- Second stage of a greased track gearbox: takes the drive from a small pinion and passes it on at 2.5 times the torque.
- Datum: the gearbox joint, z 0. Fixed steel pin, 2 mm, through the gear. Thrust faces at z 2.5 and 12.5.
- Driven by a 12-tooth acetal pinion, module 0.6, 20 degrees, shift +0.3, 12.6 away, up to z 7.4. The 30-tooth wheel below that pinion reaches up to z 2.0 and overlaps this gear's circle.
- Drives a 32-tooth steel gear, shift -0.3, 13.2 away, z 7.8 to 12.3.
- Output gear torque: 0.3 N m running, 0.7 at stall; this gear turns at 107 rpm.
- 60,000 a year.

At stall the output gear takes 0.7 N m at 9.6 mm radius, which is 73 N on one small tooth. Over 4.5 mm of face at module 0.6, with a form factor near 0.3, that is about 90 MPa at the root. Acetal would not stand it, so the gear is sintered steel, hardened.

The centre distances give 30 and 12 teeth. Twelve teeth would be undercut, so the pinion is shifted by +0.3 and the wheel by -0.3, which keeps the centres standard.

The wheel runs from z 2.7 to 7.2. That clears the overlapping wheel below by 0.7 mm and the output gear by 0.6 mm. The pinion continues to z 12.3.

Oil in the pores makes the gear its own bearing: about 5 MPa at stall on a 2 mm pin 9.6 mm long, and 0.011 m/s when running. Two plain levels and a round hole suit pressing.

CAD program (CadQuery, mm):

```python
"""Middle gear."""

import math
import cadquery as cq

sin = lambda angle: math.sin(math.radians(angle))
cos = lambda angle: math.cos(math.radians(angle))
tan = lambda angle: math.tan(math.radians(angle))
polar = lambda radius, angle: (radius * cos(angle), radius * sin(angle))
MODULE = 0.6
PINION_TEETH = 12
WHEEL_TEETH = 30
SHIFT = 0.3
BACKLASH = 0.06
MIDDLE_Z = 2.7
MIDDLE_TOP = 7.2
THRUST_Z = 12.5
END_PLAY = 0.2
GEAR_PIN_D = 2


def tooth_outline(level, teeth, shift=0, backlash=BACKLASH, turn=0):
    """Involute gear of 20 degrees, with a tooth on +x before it is turned."""
    pitch = MODULE * teeth / 2
    base, tip, root = pitch * cos(20), pitch + MODULE * (1 + shift), pitch - MODULE * (1.25 - shift)
    involute = lambda radius: math.tan(math.acos(min(base / radius, 1))) - math.acos(min(base / radius, 1))
    thickness = MODULE * (math.pi / 2 + 2 * shift * tan(20)) - backlash
    half = lambda radius: math.degrees(thickness / 2 / pitch + involute(pitch) - involute(radius))
    foot, step = max(root, base), 360 / teeth
    middle = (foot + tip) / 2
    outline = cq.Workplane("XY", origin=(0, 0, level)).moveTo(*polar(foot, turn - half(foot)))
    for angle in (turn + k * step for k in range(teeth)):
        outline = (
            outline.threePointArc(polar(middle, angle - half(middle)), polar(tip, angle - half(tip)))
            .lineTo(*polar(tip, angle + half(tip)))
            .threePointArc(polar(middle, angle + half(middle)), polar(foot, angle + half(foot)))
        )
        gap_end = polar(foot, angle + step - half(foot))
        if foot > root:
            outline = outline.threePointArc(polar(root, angle + step / 2), gap_end)
        else:
            outline = outline.lineTo(*gap_end)
    return outline.close()


wheel = tooth_outline(MIDDLE_Z, WHEEL_TEETH, -SHIFT, turn=180 / WHEEL_TEETH).extrude(MIDDLE_TOP - MIDDLE_Z)
pinion = tooth_outline(MIDDLE_TOP, PINION_TEETH, SHIFT).extrude(THRUST_Z - END_PLAY - MIDDLE_TOP)
gear = wheel.union(pinion).faces(">Z").workplane(origin=(0, 0, 0)).hole(GEAR_PIN_D + 0.1)

result = gear
```
